Between two rows of telephone terminals, twenty wire pairs must find their cells unaided when pushed in from the side. Datum: upper row's middle, block's front plane; x right, y back, z up, in mm.
- Space between rows: z -5.3 down to -11.7. Rows, and this part, repeat every 17.
- Ten jumper pairs enter from the left for the upper row; ten cable pairs from the right for the row below. The layers stay apart. Pairs leave at y 34, one per cell, every 13.5 from x -60.75.
- Wires: 1.1 to 1.3 over insulation.
- The upper row has side rails to hang from: x ±66.8 to ±68.5, z -1.5 to 0, y 32 to 95.
- Side covers limit the width to x ±71.3, and close the sides behind y 89.
- Front strips are to be held at both sides and pull off forward by hand: wall y 24.6 to 26.1, windows x ±68.2 to ±70.4, z -6.45 to -3.05.
- V-0. No mould slides. 200,000 a year.

Two layers in 6.4 mm suggest a plate in the middle: 1 mm thick, it leaves 2.7 mm on each side, enough for two 1.3 mm wires one above the other. The loads are small, so ABS V0 serves.

Ribs 1.2 mm thick form ten quarter-round channels on each face. The front hole leads to the nearest cell and the rear hole to the farthest, so no pair crosses another. The upper ribs reach the row above. The lower ones stop 0.7 mm short of the row below, a gap too small for a wire.

The side holes are 3.2 mm wide, every 5 mm from y 41.5 to 86.5. Left holes and hooks taper by 3°, so the mould can shut beside them without slides; right holes are open notches.

Four hooks snap over the rails and overlap them by 0.5 mm. Two prongs pass through the front strips' windows. Their 0.8 mm barbs slope both ways, so a strip snaps on and pulls off again, at an estimated 40 N still to be tested.

The part in CadQuery (millimetres):

```python
"""Wire guide."""

from math import radians, sqrt, tan
import cadquery as cq

PAIRS = 10
ROW_PITCH = 17
PAIR_PITCH = 13.5
DRAFT = 0.6
SHUT_OFF = 3
PLAY = 0.2
CELL_X = [PAIR_PITCH * (k - (PAIRS - 1) / 2) for k in range(PAIRS)]
FIT = 0.1
PEG_Z = -4.75
BASE_H = 10.6
SIDE_X, FLANGE_T = 70.3, 1.6
LOOP_Y, GUIDE_Y, GUIDE_END_Y = 24.6, 34, 95  # the prongs snap through a wall of each front strip at LOOP_Y
FLANGE_Y = 31.2
PLATE_Z, PLATE_T, PLATE_X, UNDER_H, RIB_T = -9, 1, 68, 2, 1.2
HOLE_Y, HOLE_PITCH, HOLE_W, HOLE_H = 41.5, 5, 3.2, 3.2
HOLES_Y = [HOLE_Y + HOLE_PITCH * k for k in range(PAIRS)]
HOOK, HOOK_L, HOOK_Z, HOOK_H, HOOKS_Y = 0.7, 4, 0.2, 2.5, (36, 93)
PRONG_X, PRONG_Y, PRONG_T, PRONG_H, PRONG_BARB = 68.3, LOOP_Y - 2.3, 1.1, 3, 0.8
PRONG_Z = PEG_Z - PRONG_H / 2


def channel_ribs(side, height):
    """The ribs that lead ten pairs from the holes of one side to their cells."""
    edge = SIDE_X - FLANGE_T / 2
    plan = (
        cq.Workplane("XY", origin=(0, 0, PLATE_Z))
        .moveTo(side * (edge - 2), HOLE_Y - HOLE_PITCH / 2)
        .rect(4, RIB_T)
    )
    for x, y in zip(CELL_X, HOLES_Y):
        x, y = -side * (x + PAIR_PITCH / 2), y + HOLE_PITCH / 2
        radius = y - GUIDE_Y
        turn_x = x + side * radius
        r_out, r_in = radius + RIB_T / 2, radius - RIB_T / 2
        plan = (
            plan.moveTo(side * edge, GUIDE_Y + r_out)
            .lineTo(turn_x, GUIDE_Y + r_out)
            .threePointArc(
                (turn_x - side * r_out * sqrt(0.5), GUIDE_Y + r_out * sqrt(0.5)),
                (turn_x - side * r_out, GUIDE_Y),
            )
            .lineTo(turn_x - side * r_in, GUIDE_Y)
            .threePointArc(
                (turn_x - side * r_in * sqrt(0.5), GUIDE_Y + r_in * sqrt(0.5)),
                (turn_x, GUIDE_Y + r_in),
            )
            .lineTo(side * edge, GUIDE_Y + r_in)
            .close()
        )
    return plan.extrude(height)


def skirt():
    """The right side's wall below a plate, with a hole for each cable pair"""
    wall = (
        cq.Workplane("XY", origin=(0, 0, PLATE_Z))
        .moveTo(SIDE_X - FLANGE_T / 2, (FLANGE_Y + GUIDE_END_Y) / 2)
        .rect(FLANGE_T, GUIDE_END_Y - FLANGE_Y)
        .extrude(-UNDER_H)
    )
    holes = (
        cq.Workplane("XY", origin=(0, 0, PLATE_Z))
        .pushPoints([(SIDE_X, y) for y in HOLES_Y])
        .rect(2 * FLANGE_T, HOLE_W)
        .extrude(-UNDER_H)
    )
    return wall.cut(holes)


def wedges(places, width, height, start, end):
    """The guide's hooks and left holes taper like this, so that the mould can shut beside them."""
    bottom = width / 2
    top = bottom - height * tan(radians(SHUT_OFF))
    bars = cq.Workplane("YZ", origin=(start, 0, 0))
    for y in places:
        bars = bars.polyline([
            (y - bottom, PLATE_Z), (y + bottom, PLATE_Z),
            (y + top, PLATE_Z + height), (y - top, PLATE_Z + height),
        ]).close()
    return bars.extrude(end - start)


inner, middle = SIDE_X - FLANGE_T, SIDE_X - FLANGE_T / 2

# the plate ends in a ramp short of the left flange, which hangs on the upper ribs
guide = (
    cq.Workplane("XZ", origin=(0, GUIDE_Y, PLATE_Z))
    .polyline([(-PLATE_X, 0), (middle, 0), (middle, PLATE_T), (1 - PLATE_X, PLATE_T), (-PLATE_X, PLATE_T / 2)])
    .close()
    .extrude(GUIDE_Y - GUIDE_END_Y)
)
guide = guide.cut(
    cq.Workplane("XY", origin=(0, 0, PLATE_Z))
    .pushPoints([(side * inner, y) for side in (-1, 1) for y in HOOKS_Y])
    .box(5, HOOK_L + 1, 2 * PLATE_T)
)

# jumpers run above the plate to the left, cable pairs below it to the right
guide = guide.union(channel_ribs(-1, -BASE_H / 2 - PLATE_Z))
guide = guide.union(channel_ribs(1, -UNDER_H).union(skirt()))
for side, height in ((-1, ROW_PITCH), (1, ROW_PITCH - UNDER_H)):
    guide = guide.union(
        cq.Workplane("XY", origin=(side * middle, (FLANGE_Y + GUIDE_END_Y) / 2, PLATE_Z))
        .rect(FLANGE_T, GUIDE_END_Y - FLANGE_Y)
        .extrude(height - PLAY, taper=DRAFT)
    )
guide = guide.cut(wedges(HOLES_Y, HOLE_W, HOLE_H, -SIDE_X - 1, -inner))
guide = guide.cut(
    cq.Workplane("XY", origin=(0, 0, BASE_H / 2))
    .pushPoints([(middle, y) for y in HOLES_Y])
    .box(FLANGE_T, HOLE_W, HOLE_H, centered=(True, True, False))
)

# prongs for the front strips; their barbs slope both ways, so that a strip pulls off forward with about 40 N
outer, barb_x, barb_y = PRONG_X + PRONG_T, PRONG_X - PRONG_BARB, LOOP_Y - 0.5
bar = [
    (outer, PRONG_Y), (outer, FLANGE_Y + 0.7), (inner + 0.2, FLANGE_Y + 0.7),
    (PRONG_X, FLANGE_Y), (PRONG_X, barb_y), (PRONG_X + FIT, PRONG_Y),
]
barb = [
    (PRONG_X + PRONG_BARB, PRONG_Y), (PRONG_X + PRONG_BARB, 2 * (LOOP_Y + FIT) - barb_y),
    (barb_x, barb_y), (barb_x, barb_y - 0.2), (PRONG_X + FIT, PRONG_Y),
]
# the gusset and the barb reach into the bar, so that only their outer faces show
gusset = [
    (outer - 0.4, FLANGE_Y - 0.9), (outer + 0.5, FLANGE_Y),
    (outer, FLANGE_Y + 0.7), (outer - 0.4, FLANGE_Y + 0.7),
]
prong = cq.Workplane("XY", origin=(0, 0, PRONG_Z)).polyline(bar).close().extrude(PRONG_H, taper=DRAFT)
for points in (barb, gusset):
    prong = prong.union(
        cq.Workplane("XY", origin=(0, 0, PRONG_Z)).polyline(points).close().extrude(PRONG_H, taper=DRAFT)
    )
guide = guide.union(prong).union(prong.mirror("YZ"))

# hooks over the base's rails
hooks = (
    cq.Workplane("XZ")
    .polyline([
        (inner, PLATE_Z), (middle, PLATE_Z), (middle, HOOK_H), (inner + 0.1, HOOK_H), (inner - HOOK, 0.5),
        (inner - HOOK, HOOK_Z), (inner - 0.1, HOOK_Z),
    ])
    .close()
    .extrude(-GUIDE_END_Y)
    .intersect(wedges(HOOKS_Y, HOOK_L, HOOK_H - PLATE_Z, -SIDE_X - 1, SIDE_X + 1))
)
guide = guide.union(hooks).union(hooks.mirror("YZ"))

result = guide
```
